- Job: the output face of a robot's wrist, to which users bolt changing tools.
- Tool side: ISO 9409-1-50-4-M6, with Ø63 outside, Ø31.5 H7 recess, four M6 on Ø50, and a Ø6 H7 dowel hole on the same circle midway between two. The face must be flat, with nothing standing proud.
- Drive side: reducer output, Ø55.96, with eight M4 threads 10 mm deep on Ø46, the first 22.5° from the dowel. The fixed housing starts 3 mm behind this output face.
- The tool face may stand up to 15 mm ahead of the output face.
- A zero gauge's Ø5 pin enters the rim radially, 5 mm ahead of the output face and 90° from the dowel.
- Load: 20 kg tool; peaks of 50 N m about the axis and 100 N m across it.
- 60 a year.

Tools come and go, so the M6 threads and the dowel hole must stand wear. I use 42CrMo4, turned, then drilled, tapped and reamed, and blackened.

The body is 12 mm thick. That holds M6 threads 8.5 mm deep with their drill points, and sinks the eight M4 heads in Ø8 counterbores, 0.5 mm below the face. The two screw patterns interleave, which leaves about 2.5 mm of steel between a counterbore and an M6 thread.

At the back a lip 2 mm long, bored to Ø56, centres the flange on the reducer's output. It stops 1 mm short of the fixed housing. The Ø31.5 recess goes right through, so one boring cut makes it.

Torque passes by friction: 8 screws × about 6 kN × 0.12 × 23 mm = 130 N m, against a peak of 50. The screws are class 12.9. The Ø5 gauge hole in the rim lies between the screws.

The part in CadQuery (millimetres):

```python
"""Tool flange. The tool face is z = 0 and looks along +z; the reducer's output face lies at z = -12."""

import cadquery as cq

GAUGE_D, GAUGE_DEPTH = 5, 7  # holes for the gauges that set the zero of axes 4 to 6
G18 = 9.728  # ISO 228 G1/8
PITCH = {3: 0.5, 4: 0.7, 5: 0.8, 6: 1, 8: 1.25, G18: 0.907, 10: 1.5, 12: 1.75, 16: 2}
CLEAR = {3: 3.4, 4: 4.5, 5: 5.5, 6: 6.6, 8: 9, 10: 11, 12: 13.5, 16: 18}


def tap_drill(d):
    return round(d - PITCH[d] + 0.01, 1)


WAVE_OUT_PCD = 46
WAVE_SCREWS = 8
FLANGE_T = 12
TOOL_FLANGE = [(28.3, -FLANGE_T - 2), (31.5, -FLANGE_T - 2), (31.5, -0.5), (31, 0), (16.25, 0), (15.75, -0.5), (15.75, -FLANGE_T), (28, -FLANGE_T), (28, -FLANGE_T - 1.7)]

body = cq.Workplane("XZ").polyline(TOOL_FLANGE).close().revolve(360, (0, 0, 0), (0, 1, 0))

# FLANGE_HOLES
body = (
    body.faces(">Z").workplane(origin=(0, 0, 0))
    .polarArray(WAVE_OUT_PCD / 2, 180 / WAVE_SCREWS, 360, WAVE_SCREWS)
    .cboreHole(CLEAR[4], 8, 4.5)
)

# TOOL_THREADS
body = (
    body.faces(">Z").workplane(origin=(0, 0, 0))
    .polarArray(50 / 2, 45, 360, 4)
    .cboreHole(tap_drill(6), 6, 8.5, depth=8.5 + 2 * PITCH[6])
)

body = body.faces(">Z").workplane(origin=(0, 0, 0)).pushPoints([(25, 0)]).hole(6, 7)

# FLANGE_ZERO
flange_zero = cq.Workplane("XZ", origin=(0, 32, -7)).circle(GAUGE_D / 2).extrude(GAUGE_DEPTH)

result = body.cut(flange_zero)
```
